The round face of a ball launcher turns to set the spin, and players read the angle from two pale marks in its blue polycarbonate ring. This part is one such mark. Datum M: the centre of its slot, on the ring's back.

- The slot has round ends, 25 mm long and 10.5 mm wide, and points at the ring's centre, 49.7 mm away.
- The ring is 3 mm thick; the mark should finish flush with its front.
- It goes in from behind and must not fall out forward.
- Behind the ring, the outlet's bezel has a flange 2 mm thick that comes within 12.2 mm of M, toward the centre.
- It carries no load beyond the turning of the head and a ball's knock.
- The quantity is 8,000 a year.

The visible face follows the slot with 0.1 mm of play all round: 24.8 x 10.3 mm. It stands 3 mm forward of the ring's back and so ends flush. Polycarbonate matches the ring, takes knocks and is moulded in its own pale colour.

A flange behind the ring, 1.6 mm thick, keeps the mark from falling forward and gives the glue a seat. It is 15.5 mm wide and overlaps the slot's long sides by 2.5 mm. Along the slot it is only 17 mm long, because a flange round the ends as well would run into the bezel's flange. Its end lies 8.5 mm from the centre, 3.7 mm clear.

Solid, the part would be 4.6 mm thick and could sink at the front as it cools. A hollow from behind, 14 x 6.5 mm and 2.4 mm deep, leaves 2.2 mm at the face and about 1.9 mm at the sides. It tapers by 2° for the core.

CAD program (build123d, mm):

```python
"""Face mark. Shows the plane of the wheels; it is glued in from behind."""

from build123d import *

FACE_T = 2.5
MARK = (10.5, 25)

with BuildPart() as mark:
    with BuildSketch():
        SlotOverall(MARK[1] - 0.2, MARK[0] - 0.2, rotation=90)
    extrude(amount=FACE_T + 0.5)
    with BuildSketch():
        RectangleRounded(MARK[0] + 5, MARK[1] - 8, 2)
    extrude(amount=-1.6)
    with BuildSketch(Plane.XY.offset(-1.6)):
        SlotOverall(MARK[1] - 11, MARK[0] - 4, rotation=90)
    extrude(amount=2.4, taper=2, mode=Mode.SUBTRACT)

result = mark.part
```
